We need the round eye of a cartoon robot face, two per robot and 1,000 a year. The eye's centre is the datum. Two pillars, 4.7 mm across flats, carry it from behind with M3 screws at 14 mm to the left and right of the centre. In the centre sits a bought black lamp holder that forms the pupil. Its barrel is 6.9 mm, its head 9.5 mm, and its barbs snap behind a panel 3 mm thick. The neighbouring eye's centre is 70 mm away. A child may push anywhere on the rim with 10 N while holding the head. Learners take the eye off and use it as a round plate elsewhere, so spare M3 holes on our 7 mm spacing are welcome. The shop cuts sheet and has no moulds.

The lamp holder decides the thickness: its barbs catch behind 3 mm, so the disc is 3 mm acrylic. A 7 mm centre hole gives the 6.9 mm barrel a close fit, and the holder's head covers its edge.

I make the disc 42 mm across. That leaves 5.3 mm of material outside each screw hole and 28 mm between the two eyes. A 10 N push at the top of the rim bends the disc over the pillars, whose upper edges lie 2.35 mm above the screws' centres. A push off to one side goes mostly into one pillar, so I let a strip as wide as one pillar take it all: the stress is 10 × (21 − 2.35) / (4.7 × 3² / 6) = 26 MPa. Acrylic breaks at about 70 MPa, so the disc holds.

The laser cuts the outline and all holes in one pass. Besides the two screw holes there are four spare ones of 3.3 mm: one 14 mm above the centre and three 14 mm below it, 7 mm apart.

The part in CadQuery (millimetres):

```python
"""Eye disc."""

import cadquery as cq

PITCH = 7
HOLE_D = 3.3
TRIM_T = 3  # thickness of the disc, set by the lamp holder's barbs
EYE_D, EYE_BORE, EYE_SCREW_X = 42, 7, 2 * PITCH
EYE_HOLES = [(-EYE_SCREW_X, 0), (0, 2 * PITCH), (EYE_SCREW_X, 0), *[(i * PITCH, -2 * PITCH) for i in (-1, 0, 1)]]

eye = (
    cq.Workplane("XY")
    .circle(EYE_D / 2)
    .circle(EYE_BORE / 2)
    .pushPoints(EYE_HOLES)
    .circle(HOLE_D / 2)
    .extrude(TRIM_T)
)

result = eye
```
